- Clear cover of the lamp at the tip of a drone's arm. It lets the light out, keeps rain out, and holds the inner parts in place.
- Datum: the holder's flange face, z outward along the lamp's axis.
- Flange: 68 mm across.
- Spigot: 61.9 mm across, from z = 0 to 8, with an O-ring at z = 4 that stands 62.6 mm across.
- LED board and reflector: a stack 59 mm across, from z = 8 to 19, loose until the cover presses on it.
- Two M3 screws from outside, 25.5 mm each side of the axis, with 7 mm nylon washers and medium threadlocker.
- Knocks in handling, since the arm's tip comes near the ground when folded.
- 400 needed yearly.

Polycarbonate is clear and takes knocks that would crack acrylic. At 400 a year an optical mould is hard to justify, and the shape is round, so the lens is turned from clear rod, drilled in a jig and polished.

It is a cup of 68 mm, flush with the flange, with a 3 mm side wall and a 5 mm face. The 62 mm bore squeezes the O-ring by 0.3 mm all round. A short taper at its mouth leads the ring in without cutting it.

The inside of the face lies at 19 mm, right on the reflector. The rim stops 0.4 mm short of the flange, so the screws press the reflector and board down instead of closing on the rim.

The screws pass through 3.4 mm holes in the thick face. Wet threadlocker on them can crack the polycarbonate round these holes, and rain would then get in. So the designer of the lamp's fixings is asked for M3 screws of the same length with a dry nylon locking patch, in place of the brief's threadlocker. No lens is fitted until they are to hand. The patch grips in the holder's threads, and the lens keeps its plain holes. A 4 mm bevel takes off the outer corner.

CAD program (OpenSCAD, mm):

```openscad
// Lamp lens, drawn along z from the rotor's axis: the holder's flange face, z = 0 in the brief, lies at z = 44 here.

$fn = 180;
eps = 0.01;

CLEAR_3 = 3.4;  // clearance hole
LEAD_IN = 0.4;
LAMP_D = 68;
LAMP_SPIGOT = 62;
LAMP_X = [41.2, 44, 52, 68];  // back and front of the holder's flange, board, lens face
LAMP_SCREW_R = 25.5;
LENS_T = 5;
LENS_BEVEL = 4;

// Holes at points [x, y] along z
module holes(points, d, start, end) {
    for (p = points)
        translate([p[0], p[1], start])
            cylinder(d = d, h = end - start);
}

LAMP_SCREWS = [[0, LAMP_SCREW_R], [0, -LAMP_SCREW_R]];  // the lamp's pieces are drawn along z, which is the arm's x; their -x is up
RIM_X = LAMP_X[1] + 0.4;
LENS_SECTION = [
    [LAMP_SPIGOT / 2 + LEAD_IN, RIM_X],
    [LAMP_D / 2, RIM_X],
    [LAMP_D / 2, LAMP_X[3] - LENS_BEVEL],
    [LAMP_D / 2 - LENS_BEVEL, LAMP_X[3]],
    [0, LAMP_X[3]],
    [0, LAMP_X[3] - LENS_T],
    [LAMP_SPIGOT / 2, LAMP_X[3] - LENS_T],
    [LAMP_SPIGOT / 2, RIM_X + 1]
];

module lamp_lens() {
    difference() {
        rotate_extrude() polygon(LENS_SECTION);
        holes(LAMP_SCREWS, CLEAR_3, LAMP_X[2], LAMP_X[3] + eps);  // for screws with a dry locking patch: wet threadlocker can crack polycarbonate
    }
}

lamp_lens();
```
